One rod passes right through an air cylinder and carries 412 N, or 618 N at test, and up to 20 N m when nuts are tightened; 4,000 a year. From its front tip, z = 0, a fork threaded M10x1.25 goes on 15 mm with a 6 mm nut behind it, and 10 mm bushes and lip seals run from z = 31 to 72 and from 130 to 171. Two aluminium discs bored 10 mm grip it by soft collars 4 mm long, centred at z = 92.5 and 110, with an 8.5 x 1 O-ring under one at z = 97; at the rear, a stop nut with 12 mm of M10x1.25 thread is set with that thread's inner end anywhere from z = 180 to 190, followed by a 6 mm lock nut.

The rod needs a hard, smooth surface and strong threads. C45 bar is turned, ground to 9.92 and hard-chromed by 20 µm to 9.96, which leaves 0.04 of play in the bushes.

The front end is 22 long, for fork and nut. Behind it are two flats, 8 across, so that a spanner can hold the rod; they end at z = 28, before the seals. The rear thread runs to z = 208, where the lock nut ends at the outermost setting. Its shoulder at z = 180 ends the stop nut's travel.

Each thread has a relief 8.2 across. This is the weakest place: 20 N m gives 16 × 20,000 / (π × 8.2³) = 185 MPa of shear.

The collars are crimped into two grooves with a 9 mm floor and 45° flanks. Each flank has 13.7 mm², so 618 N gives 45 MPa. The O-ring's groove, 8.5 across, squeezes it by 25%.

The part in build123d (millimetres):

```python
"""Piston rod. The front tip is z = 0."""

from math import radians, tan
from build123d import *

STROKE = 25
ADJUSTMENT = 10
CHAMFER = 0.5
NOSE_L = 14
ROD_THREAD = 10
THREAD_LEAD = 1
BARREL_L = 33 + STROKE
CAP_L = 14.5
SPIGOT_L = 8.5
BUMPER_PROUD = 1
PISTON_L = 5
PISTON_BORE = 10
COLLAR_L = 4
HOLDER_L = 8.5
ROD_D = 9.92  # as ground; 10 e8 over its 20 um of hard chrome, which leaves 0.04 of play in the bushes
FRONT_OUT, REAR_OUT = 31, 27 + STROKE + ADJUSTMENT  # beyond the noses, retracted
FRONT_END_L, ROD_FLATS, ROD_FLATS_L, ROD_FLATS_R = 22, 8, 4, 2
ROD_RELIEF_D, RELIEF_L = 8.2, 2  # thread reliefs
CRIMP_D, CRIMP_W = 9, 1.5  # floor of the grooves under the collars
ROD_RING_ID = 8.5
ROD_GROOVE_W = 1.5
CENTRE_HOLE = 3  # in the front end
NUT_T = 6
STOP_L = 26
STOP_BORE_L = 14
CAP_BACK = -CAP_L - SPIGOT_L
SHOULDER_X = BARREL_L / 2 + CAP_L
NOSE_X = SHOULDER_X + NOSE_L
HOLDER_X = SHOULDER_X + CAP_BACK - BUMPER_PROUD
PISTON_X = HOLDER_X - HOLDER_L - PISTON_L
ROD_X, ROD_L = -NOSE_X - FRONT_OUT, FRONT_OUT + 2 * NOSE_X + REAR_OUT
ROD_RING_AT = PISTON_X + PISTON_L / 2 - ROD_X
CRIMPS_AT = PISTON_X - COLLAR_L / 2 - ROD_X, HOLDER_X + COLLAR_L / 2 - ROD_X
REAR_END_L = NUT_T + STOP_L - STOP_BORE_L + ADJUSTMENT  # its shoulder ends the stop nut's travel
UP = (Align.CENTER, Align.CENTER, Align.MIN)


def section(*points):
    """Half section of a round piece about z, from (diameter, z) points."""
    with BuildSketch(Plane.XZ) as half:
        with BuildLine():
            Polyline(*[(d / 2, z) for d, z in points], close=True)
        make_face()
    return half.sketch


def band(inner, outer, z, length):
    """Half section of a plain ring, bore or groove."""
    return section((inner, z), (outer, z), (outer, z + length), (inner, z + length))


def crimp(floor, top, z):
    """Half section of a crimp about z, with 45 degree flanks."""
    narrow, wide = CRIMP_W / 2, (CRIMP_W + top - floor) / 2
    return section((floor, z - narrow), (top, z - wide), (top, z + wide), (floor, z + narrow))


with BuildPart() as rod:
    for tip, shoulder, out in (0, FRONT_END_L, -1), (ROD_L, ROD_L - REAR_END_L, 1):  # each half, with its relief and thread
        relief = shoulder + out * RELIEF_L
        revolve(section((0, ROD_L / 2), (ROD_D, ROD_L / 2), (ROD_D, shoulder - out * CHAMFER), (ROD_D - CHAMFER, shoulder),
                        (ROD_RELIEF_D, shoulder), (ROD_RELIEF_D, relief), (ROD_THREAD, relief),
                        (ROD_THREAD, tip - out * THREAD_LEAD), (ROD_RELIEF_D, tip), (0, tip)))
    Cone(CENTRE_HOLE / 2, 0, CENTRE_HOLE / 2 / tan(radians(30)), align=UP, mode=Mode.SUBTRACT)
    revolve(band(ROD_RING_ID, PISTON_BORE, ROD_RING_AT - ROD_GROOVE_W / 2, ROD_GROOVE_W), mode=Mode.SUBTRACT)
    for z in CRIMPS_AT:
        revolve(crimp(CRIMP_D, PISTON_BORE, z), mode=Mode.SUBTRACT)
    with BuildSketch(Plane.YZ), Locations((0, FRONT_END_L + ROD_FLATS_L / 2)):
        with GridLocations(ROD_FLATS + 2 * ROD_FLATS_R, 0, 2, 1):  # spanner flats
            SlotCenterToCenter(ROD_FLATS_L, 2 * ROD_FLATS_R, rotation=90)
    extrude(amount=ROD_D, both=True, mode=Mode.SUBTRACT)

result = rod.part
```
